The face of an instrument, behind which seven status lamps sit on a small circuit board. Datum: panel centre, seen from the front; x right, y up, mm.

- Case opening: 283.6 x 83 at its narrowest.
- Chassis behind: earthed steel with 4 mm holes at (±130,±22). The panel is fastened there from inside, and must be earthed through its fastening.
- Lamps: 5 mm LEDs at x 26 to 116, pitch 15, y −23.5. They pass right through.
- Lamp board: two M3 standoffs at (26,−6.5) and (116,−6.5), which hold it 8 mm behind the front face.
- An adhesive film covers the front, so nothing may stand proud there.
- Indoors, light handling only. 3,000 a year.

With light loads, what matters is a flat front and a sure earth. A 2 mm sheet of 5052 aluminium, turret punched and left bare, bonds through its studs without any paint or plating to break. In steel of the same thickness it would weigh nearly three times as much.

At 282.5 x 82 mm it sits about 0.5 mm inside the case opening. Studs and standoffs are pressed into plain holes, 3 mm and 4.2 mm, with their heads flush, so the film lies flat over them.

The lamp holes are 6.6 mm, which gives a 5 mm LED 0.8 mm all round. That absorbs the position errors of seven soldered lamps, and the film can trim the visible gap. There are no bends and no threads cut in the sheet.

The part in FreeCAD (millimetres):

```python
"""Front panel."""

import FreeCAD as App
import Part
from FreeCAD import Vector

CASE_H = 88
WALL = 2.5
SHEET_PLAY = 0.5
FOOT_H = 3.5
MID_Z = FOOT_H + CASE_H / 2
CLINCH_HOLE = {3: 4.2, 5: 6.4}
PANEL_W, PANEL_H = 282.5, CASE_H - 2 * (WALL + SHEET_PLAY)
FRONT_T = 2
FRONT_STUDS = [(x, MID_Z + z) for x in (-130, 130) for z in (-22, 22)]
LAMP_X, LAMP_Z, LAMP_PITCH = 71, 24, 15
LAMP_HOLE = 6.6
LAMP_XS = [(k - 3) * LAMP_PITCH for k in range(7)]
LAMPS = [(LAMP_X + x, LAMP_Z) for x in LAMP_XS]
LAMP_HOLES = [(x, z - MID_Z) for x, z in LAMPS]
LAMP_SCREWS = [(-45, 17), (45, 17)]
LAMP_STANDOFFS = [(LAMP_X + x, LAMP_Z + z) for x, z in LAMP_SCREWS]


def hole(x, y, radius):
    return Part.makeCylinder(radius, FRONT_T + 2, Vector(x, y, -1))


panel = Part.makeBox(PANEL_W, PANEL_H, FRONT_T, Vector(-PANEL_W / 2, -PANEL_H / 2, 0))
holes = [hole(x, y, LAMP_HOLE / 2) for x, y in LAMP_HOLES]
holes += [hole(x, z - MID_Z, 3 / 2) for x, z in FRONT_STUDS]
holes += [hole(x, z - MID_Z, CLINCH_HOLE[3] / 2) for x, z in LAMP_STANDOFFS]

result = panel.cut(holes)
Part.show(result)
```
